- Covers two valve motors and their circuit board on the back of a hydraulic cylinder inside a prosthetic shin.
- Datum: the cylinder's lower pivot, z along its axis, y to the back.
- It seats against the cylinder at y = 19.5, and on a ledge at z = 35.5, which ends at y = 34.
- Inside: motors out to x = ±15.5, up to z = 79, their gearboxes open at the sides from z = 52 to 61; board 29 × 30 mm, its screw heads reaching y = 33.4.
- One 2.2 mm tapping screw from behind at x = 0, z = 74, into a post that ends at y = 30.8.
- A five-wire lead leaves on the inner side (−x) at z = 55. It moves as the cylinder swings, and must be held at x = −20, z = 42.
- Room: x from −21.5 to 17.2, y up to 37, z up to 90. The shin's rear cover cuts off its rear edges: near the top, y ends at about 34 where x = ±17; at z = 90 it ends at 31, and at y = 37 z ends at 83.
- Damp, sweat and some oil mist; it comes off for repair.
- Quantity: 3,000 a year.

Between motors and room there are 1.7 mm on the outer side, so the wall can only be thin: 1 mm, with the case 34 mm wide. PC-ABS is tough and flows well enough for that. The case is injection moulded, open to the front and at its foot, with 0.6° of draft.

- The back lies at y = 35.9, which leaves 1.5 mm over the board's screw heads.
- Its rear edges are chamfered by about 3.5 mm and rounded.
- A hollow boss reaches in to the post, so one short screw holds the case and its head lies sunk.
- The lead leaves through a notch in the side. Below it a small moulded bridge takes a cable tie, so the swing pulls on the tie and not on the board's plug.
- Rim and notch are sealed with silicone, which can be cut for repair. Along the back of the foot the bead bridges about 1.3 mm, as the wall there stands behind the ledge and above it.
- The notch is 8.4 to 9 mm high and opens only behind y = 30, where the motors end. Run on to the rim, it would bare the open gears of the inner motor, 0.5 mm behind the wall, and silicone pressed in there can jam the valve that brakes the knee. A slit of 1.4 mm between board and wall still leads to the gears, so each gearbox is also wrapped once in polyimide tape, 10 mm wide, before the motors are fitted.
- The lead is plugged in through the notch once the case is on, and unplugged there before the case comes off.

The part in CadQuery (millimetres):

```python
"""Servo case."""

import math
import cadquery as cq

BOND = 0.1  # play of a bonded seat
DRAFT = 1
LEAST_DRAFT = 0.6
SHUT_OFF = 3  # lean of the edges of an opening, where the halves of its mould shut on each other
BLOCK_HALF = 17
BARREL_Y = 19.5
MANIFOLD_TOP = 35.5
MOUNT_Y = 30.8
CASE_SCREW_Z = 74
CASE_HALF, CASE_Y, CASE_TOP, CASE_WALL = BLOCK_HALF, 35.9, 86, 1
BUS_Z = 55  # where the servo lead leaves the case
MOTOR_BACK = 30  # the side stays shut up to here, beside the motors' open gears
CASE_TIE = (-20, 42)


def tan(angle):
    return math.tan(math.radians(angle))


def well(d, x, y, z):
    """A round well or boss of a moulded cover, which widens toward the back."""
    return cq.Workplane(
        obj=cq.Solid.makeCone(d / 2, d / 2 + 20 * tan(DRAFT), 20, cq.Vector(x, y, z), cq.Vector(0, 1, 0))
    )


def case_body(inset=0):
    """Outside of the case, or its inside, which is open below."""
    body = (
        cq.Workplane("ZX", origin=(0, BARREL_Y, (MANIFOLD_TOP + CASE_TOP) / 2 - inset))
        .rect(CASE_TOP - MANIFOLD_TOP, 2 * (CASE_HALF - inset))
        .extrude(CASE_Y - inset - BARREL_Y, taper=LEAST_DRAFT)
    )
    body = body.faces(">Y").edges("not <Z").chamfer(3.5 - 0.5 * inset)
    body = body.edges(
        cq.selectors.BoxSelector((-50, BARREL_Y + 1, MANIFOLD_TOP + 1), (50, CASE_Y + 10, CASE_TOP + 10))
    ).fillet(1.5 * CASE_WALL - inset)
    z = MANIFOLD_TOP + BOND
    below = (
        cq.Workplane("YZ")
        .polyline([
            (BARREL_Y - 20, z - 20 * tan(SHUT_OFF)),
            (BARREL_Y + 20, z + 20 * tan(SHUT_OFF)),
            (BARREL_Y + 20, z - 5),
            (BARREL_Y - 20, z - 5),
        ])
        .close()
        .extrude(CASE_HALF + 5, both=True)
    )
    return body.cut(below)


def case_room():
    return case_body(CASE_WALL).cut(well(6.6, 0, MOUNT_Y, CASE_SCREW_Z))


def case_notch():
    """The lead leaves the case here; notch and rim are sealed with silicone."""
    return (
        cq.Workplane("XZ", origin=(-CASE_HALF + 1, CASE_Y, BUS_Z))
        .rect(6, 9)
        .extrude(CASE_Y - MOTOR_BACK, taper=SHUT_OFF)
    )


x, z = CASE_TIE
tie_bridge = cq.Workplane(origin=(x - 0.8, BARREL_Y, z - 4)).box(
    CASE_WALL / 2 - CASE_HALF - (x - 0.8), 2, 8, centered=False
)
tie_slot = cq.Workplane(origin=(x + 0.8, BARREL_Y, z - 2)).box(
    -CASE_HALF - (x + 0.8), 2, 4, centered=False
)
screw_hole = cq.Workplane("ZX", origin=(0, MOUNT_Y, CASE_SCREW_Z)).circle(2.4 / 2).extrude(2)

case = (
    case_body()
    .union(tie_bridge)
    .cut(tie_slot)
    .cut(case_room())
    .cut(well(4.6, 0, MOUNT_Y + 1.5, CASE_SCREW_Z))
    .cut(screw_hole)
    .cut(case_notch())
)

result = case
```
